This seal sits between the aluminium header and the plastic tank of a charge-air cooler. There are two per cooler, 200,000 a year, one of them on the hot side.

It lies in a closed rectangular trough in the header. With the trough's centre as datum, its inner wall measures 100.5 x 73.0 mm with 6.6 mm corners, and its outer wall 113.1 x 85.6 mm with 12.9 mm corners. The trough is 6 mm deep, with 1 mm radii at its floor. The tank's foot is flat and 5.5 mm wide, and begins 0.4 mm outside the inner wall. After closing it stands 3 mm above the floor and stays there.

The air is at 2 bar and up to 200 °C, and carries some oil mist. The seal is laid in by hand and must not shift while the tank comes down.

At 200 °C EPDM would harden, so the ring is moulded in silicone. Both ends of the cooler use the same one.

The section is 4 mm high and 3.8 mm wide. The foot presses it down to 3 mm, a squeeze of 25%, which leaves some force after the rubber has set. Rubber keeps its volume, so the section spreads to about 4.8 mm. The trough is 6.3 mm wide and is never filled solid, even when hot.

The ring's inner outline follows the trough's inner wall, 100.5 x 73.0 mm with 6.6 mm corners. It centres itself there while the tank comes down, lies under the tank's own wall and has its free room on the outside. All four edges are rounded by 1 mm to sit in the trough's floor radii.

The part in FreeCAD (millimetres):

```python
"""Intercooler gasket."""

import FreeCAD as App
import Part
from FreeCAD import Vector

DEPTH, TUBES, TUBE, FIN = 64, 7, 7.5, 6.5
HEADER_T, HEADER_R, SLOT_LAND, MOUTH_R = 2.5, 1, 1, 7
GASKET_T, GASKET_W, FOOT_PLAY = 4, 3.8, 0.4


def stack_height():
    return TUBES * TUBE + (TUBES + 1) * FIN


def mouth(grow=0.0):
    """Half length and half width of the tank's mouth, grown."""
    rim = SLOT_LAND + HEADER_R + HEADER_T + FOOT_PLAY + grow
    return stack_height() / 2 - FIN + rim, DEPTH / 2 + rim


def is_upright(edge):
    return abs(edge.Vertexes[0].Z - edge.Vertexes[-1].Z) > 1e-4


def mouth_block(grow):
    x, y = mouth(grow)
    block = Part.makeBox(2 * x, 2 * y, GASKET_T, Vector(-x, -y, 0))
    return block.makeFillet(MOUTH_R + grow, [e for e in block.Edges if is_upright(e)])


def make_gasket():
    """Hugs the trough's inner wall, under the tank's own; the foot squeezes it by a quarter, and it spreads outward."""
    ring = mouth_block(GASKET_W - FOOT_PLAY).cut(mouth_block(-FOOT_PLAY))
    return ring.makeFillet(HEADER_R, [e for e in ring.Edges if not is_upright(e)])


result = make_gasket()
Part.show(result)
```
